The housing is the body of a servo motor cooled by blown air. It holds the stator, lines up two bearing shields and sheds the heat. Lengths count from its front face.

- Stator: a steel pack, 170.3 h5 across, from 39.5 to 189.5 mm. It must not turn under 120 N m with everything at 144 °C, nor overstress the housing at -10 °C.
- Shields: spigots of 169.95 mm, 8 long, with O-rings, at 0 and 239.5 mm.
- Front screws: eight M6 on a 196 circle, 15° either side of each diagonal, reaching 14.5 mm in.
- Rear screws: four M6 on a 186 circle, 7.5° before each diagonal, reaching 12 mm in.
- Four M12 mounting screws on a 215 circle, on the diagonals, enter forwards from outside; their 18 mm heads need 25 mm of free length.
- Shroud feet stand 95 mm from the axis, with M4 screws 56 mm either side of the middle: on top at 150.5, underneath at 155.5 and 215.5.
- 400 a year.

Heat has to get out and the stator has to stay gripped, so I take 6063-T6, extruded as a 190 mm square with clipped corners and a 166 mm bore, then turned and milled.

The stator's seat is 170 +0.03, which makes the fit 0.25 to 0.30 tight. Aluminium outgrows steel by 0.0019 mm a kelvin here, so 0.01 is left at 144 °C. That still holds about 250 N m. A tighter fit would overload the 10 mm flats in the cold.

The first 155 mm of seat are bored in one chucking. Beyond it the bore is 0.1 wider, so a second chucking leaves no step against the pack. A shoulder at 189.5 stops the pack.

For the M12 screws I mill ball-ended grooves of 12 mm radius, 29 mm long before the ball. The front corners are turned to 211 mm, which opens these grooves outward; otherwise a 5 mm skin would close them. All tapped holes are blind and keep the inside sealed.

The model, in CadQuery:

```python
"""Housing."""

import math
import cadquery as cq

FRAME = 190  # across the flats of flange, housing and rear shield
CORNER_D = 250
FLANGE_T = 12.5
BOLT_CIRCLE = 215
DIAGONALS = [45, 135, 225, 315]
FRONT_SCREW_CIRCLE, FRONT_SCREW_SPREAD = 196, 15
LEAD_IN = 1
EDGE_BREAK = 0.5
PITCH = {2.5: 0.45, 3: 0.5, 4: 0.7, 5: 0.8, 6: 1, 12: 1.75}
DRILL_POINT = 0.3  # height of a 118 degree point over the drill's diameter
STATOR_D = 170
SPIGOT_L = 8
HOUSING_L = 239.5
CORNER_CLIP = 14
FRONT_RELIEF_D, FRONT_RELIEF_L = 211, 41
REAR_RELIEF_D, REAR_RELIEF_L = 202, 1
BOLT_POCKET_R, BOLT_POCKET_L = 12, 29
EXTRUDED_BORE = 166
STATOR_SEAT_L, SEAT_EASE = 155, 0.1  # the seat is bored in one chucking; beyond it the bore is this much wider, so no step meets the pack
HOUSING_THREAD = 16.5
CORE_Z, CORE_L = 52, 150
REAR_SCREW_CIRCLE = 186
REAR_SCREW_SPREAD = 7.5
SHROUD_Y = 156
SPACER_X = 56
SPACER_Y = 7
UNDER_SPACER_Y = (SPACER_Y + 5, 72)
SHROUD_THREAD = 9


def polar(diameter, angle):
    return diameter / 2 * math.cos(math.radians(angle)), diameter / 2 * math.sin(math.radians(angle))


BOLTS = [polar(BOLT_CIRCLE, a) for a in DIAGONALS]
FRONT_SCREWS = [polar(FRONT_SCREW_CIRCLE, a + side * FRONT_SCREW_SPREAD) for a in DIAGONALS for side in (-1, 1)]
REAR_SCREWS = [polar(REAR_SCREW_CIRCLE, a - REAR_SCREW_SPREAD) for a in DIAGONALS]
TOP_SPACERS = [(side * SPACER_X, SPACER_Y) for side in (-1, 1)]
UNDER_SPACERS = [(side * SPACER_X, y) for side in (-1, 1) for y in UNDER_SPACER_Y]


def half_section(points):
    """Half the section of a round piece, as (radius, z)."""
    return cq.Workplane("XZ").polyline(points).close()


def drill_depth(d, thread):
    return thread + 2 * PITCH[d]


def tapped_hole(d, thread):
    """A blind tapped hole that runs from z = 0 downward."""
    core, depth = round(d - PITCH[d], 1), drill_depth(d, thread)
    return half_section(
        [(0, 0), (d / 2, 0), (d / 2, -thread), (core / 2, -thread), (core / 2, -depth), (0, -depth - DRILL_POINT * core)]
    ).revolve(360, (0, 0, 0), (0, 1, 0))


def place(tool, workplane, points):
    """Copies of a tool at points of a workplane, its z along the normal."""
    return workplane.pushPoints(points).eachpoint(lambda loc: tool.val().moved(loc), useLocalCoordinates=True)


STATOR_STOP = CORE_Z + CORE_L - FLANGE_T
CONE_TOP_D = CORNER_D + 4  # the 45 degree cones run out beyond the corners
HOUSING_FRONT = [(FRONT_RELIEF_D / 2, 0), (FRONT_RELIEF_D / 2, FRONT_RELIEF_L), (CONE_TOP_D / 2, FRONT_RELIEF_L + (CONE_TOP_D - FRONT_RELIEF_D) / 2)]
HOUSING_REAR = [(REAR_RELIEF_D / 2, HOUSING_L), (REAR_RELIEF_D / 2, HOUSING_L - REAR_RELIEF_L), (CONE_TOP_D / 2, HOUSING_L - REAR_RELIEF_L - (CONE_TOP_D - REAR_RELIEF_D) / 2)]
HOUSING_BORE = [
    (STATOR_D / 2 + EDGE_BREAK, 0), (STATOR_D / 2, LEAD_IN), (STATOR_D / 2, STATOR_SEAT_L), ((STATOR_D + SEAT_EASE) / 2, STATOR_SEAT_L), ((STATOR_D + SEAT_EASE) / 2, STATOR_STOP),
    (EXTRUDED_BORE / 2, STATOR_STOP), (EXTRUDED_BORE / 2, HOUSING_L - SPIGOT_L - 1), (STATOR_D / 2, HOUSING_L - SPIGOT_L - 1), (STATOR_D / 2, HOUSING_L - LEAD_IN), (STATOR_D / 2 + EDGE_BREAK, HOUSING_L)]
HOUSING_TOP_HOLES = [(x, SHROUD_Y + y - FLANGE_T) for x, y in TOP_SPACERS]
HOUSING_UNDER_HOLES = [(x, SHROUD_Y + y - FLANGE_T) for x, y in UNDER_SPACERS]

turned = half_section(HOUSING_BORE + HOUSING_REAR + HOUSING_FRONT[::-1]).revolve(360, (0, 0, 0), (0, 1, 0))
housing = (
    cq.Workplane("XY")
    .rect(FRAME, FRAME)
    .extrude(HOUSING_L)
    .edges("|Z")
    .chamfer(CORNER_CLIP)
    .intersect(turned)
)

# room for the M12 mounting screws and their key
bolt_pocket = (
    cq.Workplane("XZ")
    .lineTo(BOLT_POCKET_R, 0)
    .lineTo(BOLT_POCKET_R, BOLT_POCKET_L)
    .threePointArc(
        (BOLT_POCKET_R * math.sqrt(0.5), BOLT_POCKET_L + BOLT_POCKET_R * math.sqrt(0.5)),
        (0, BOLT_POCKET_L + BOLT_POCKET_R),
    )
    .close()
    .revolve(360, (0, 0, 0), (0, 1, 0))
)
housing = housing.cut(place(bolt_pocket, cq.Workplane("XY"), BOLTS))

# the end screws; the front face looks along -z, and its plane takes (y, x)
end_hole = tapped_hole(6, HOUSING_THREAD)
housing = housing.cut(place(end_hole, cq.Workplane("YX"), [(y, x) for x, y in FRONT_SCREWS]))
housing = housing.cut(place(end_hole, cq.Workplane("XY", origin=(0, 0, HOUSING_L)), REAR_SCREWS))

# the shroud's screws; the top flat's plane takes (z, x), the bottom flat's (x, z)
shroud_hole = tapped_hole(4, SHROUD_THREAD)
housing = housing.cut(place(shroud_hole, cq.Workplane("ZX", origin=(0, FRAME / 2, 0)), [(z, x) for x, z in HOUSING_TOP_HOLES]))
housing = housing.cut(place(shroud_hole, cq.Workplane("XZ", origin=(0, -FRAME / 2, 0)), HOUSING_UNDER_HOLES))

result = housing
```
